A launcher's barrel is rolled by hand and should click into place every 45°. Your part makes the click.

The barrel is a 50 mm anodised aluminium tube with 3 mm holes at those angles. Over it sits a moulded collar with a 4.2 mm guide bore square to the tube. The guide starts 2.4 mm off the tube's surface and is 11 mm long. In it, a spring of 3.8 mm outside diameter pushes toward the tube: 9 N when the part is home, 13 N when it is lifted by 1 mm. The spring's front end is 7 mm off the tube's surface in the home position.

It must hold the barrel with about 0.2 N·m, yet give way to a firm hand in both directions. Dry hall, no grease. 6,000 a year.

It is a small round part that slides, wears at its tip and must not rust, so I turn it from 303 stainless bar and tumble it smooth.

The body is 4 mm across, which leaves 0.2 mm in the guide and gives the spring a full seat. It is 7.6 mm long: 0.6 mm in the hole and 7 mm outside, where the spring begins. At rest 4.6 mm lies in the guide. That is more than its diameter, but the tube pushes 2.4 mm outside the guide, so a sideways push still cocks the pin and presses it against the guide at both ends.

The nose is a blunt cone, 60° from the axis and 120° across, from 4 mm down to a 1 mm flat. It stops in the 3 mm hole where the cone is 3 mm across, 0.6 mm from the tip, and so centres itself without play.

Friction sets the angle. With a 45° nose the spring's 9 N would hold about 9 N sideways. At the tube's 25 mm radius that is 0.23 N·m, which looks right, but friction adds far more than that, in either direction alike. At a dry coefficient of 0.2, the hole's edge would lift a 45° cone with tan(45° − 11.3°) = 0.67 of the sideways force. The guide would be pressed with 1.4 times that force in all, and its friction would take back 0.29. The 0.38 left must beat 9 N, which takes 24 N sideways, or 0.6 N·m, before the pin even starts to lift. At 0.3 only 0.11 is left, which makes 2 N·m, and a little above that the pin jams. That is three to ten times the 0.2 N·m asked, and the pin might not give way at all.

At 60° and a coefficient of 0.2, the edge lifts the cone with tan(60° − 11.3°) = 1.14 of the sideways force. The guide is pressed with 1.13 times that force and takes back 0.23. The 0.91 left beats 9 N at 10 N sideways, so the pin starts to lift at 0.25 N·m. With 0.3 it starts at 0.38 N·m. On its way out the spring rises to 11 N and the hole's edge bears nearer the tip, which cocks the pin more, so it lets go at 0.34 and 0.58 N·m. That is more than the 0.2 N·m asked, but a firm hand still turns it.

CAD program (build123d, mm):

```python
"""Detent pin. Its nose stands on z = 0."""

from build123d import *

DETENT_PIN = (4, 7.6)
ADD = Mode.ADD
PLAN = Plane.XY


def round_at(sketch, radius, *points):
    """Rounds the corners of a sketch that lie nearest to the points."""
    fillet([sketch.vertices().sort_by_distance((*point, 0))[0] for point in points], radius)


def outline(*corners):
    """A polygon; a corner's third number is its radius."""
    with BuildSketch() as sketch:
        Polygon(*[corner[:2] for corner in corners], align=None)
        for corner in corners:
            if len(corner) > 2:
                round_at(sketch, corner[2], corner[:2])
    return sketch.sketch


def turned(corners, at=(0, 0), plane=PLAN, mode=ADD):
    """Revolves an outline of (radius, height) about the plane's normal through a point."""
    origin = plane.from_local_coords((*at, 0))
    section = Plane(origin, plane.x_dir, -plane.y_dir) * outline(*corners)
    return revolve(section.faces(), Axis(origin, plane.z_dir), mode=mode)


d, length = DETENT_PIN
with BuildPart() as pin:
    turned([(0, 0), (0.5, 0), (d / 2, (d / 2 - 0.5) / 3**0.5), (d / 2, length), (0, length)])  # the nose leans 60 degrees from the axis, whose tangent is 3**0.5; one of 45 degrees can jam when dry

result = pin.part
```
